Cabin air cools the cells of a car's battery pack. It is blown into a channel under each row and should rise between the cells, not escape sideways over the rails that bound the channel. This part closes the gap above one rail. Heights count from the rail's flat top.
- Rail: straight, 3.2 mm wide at its top.
- Above it: the feet of the cell frames, 2 mm up and flat for at least 6 mm to each side. They have joints of 0.2 mm every 17.4 mm. Near each end, over a length of 6.9 mm, the surface lies 3 mm up.
- Length: 540 mm, between two end seals that it must meet.
- The row is lowered from above onto hard seats, which set the gap.
- Air: 3 mbar, -30 to 50 °C.
- Quantity: 800,000 a year.

The gap has joints and a step, so only something soft can close it. I use a foam strip 3 mm thick. Under the feet it is squeezed by a third, to 2 mm, and bridges their joints. Near the ends its free height just reaches the surface that lies 3 mm up. It has no squeeze there, so a strip that is 0.3 mm thin leaves a slit of 0.3 mm x 6.9 mm = 2 mm² at each end. A channel has two rails and so four such ends, 8 mm² in all. Beside its air inlet of 94 mm x 12 mm = 1,128 mm² that is a small leak, which the cooling can spare.

Air pushes on it with only 300 Pa x 0.002 m x 0.54 m = 0.3 N, so an adhesive back is enough to hold it. The adhesive also keeps it on the rail while the row comes down.

The strip is 6 mm wide on a rail of 3.2 mm. It can be stuck 1.4 mm off the middle and still cover the rail. One piece runs the whole 540 mm, so there is no butt joint to leak between the end seals.

A plain rectangle is die-cut from self-adhesive sheet with a cheap steel-rule die, which suits 800,000 a year.

The model, in CadQuery:

```python
"""Rail seal."""

import cadquery as cq

FOAM_T = 3
STACK_HALF = 252
END_T = 18

seal = cq.Workplane("XY").rect(2 * (STACK_HALF + END_T), 6).extrude(FOAM_T)

result = seal
```
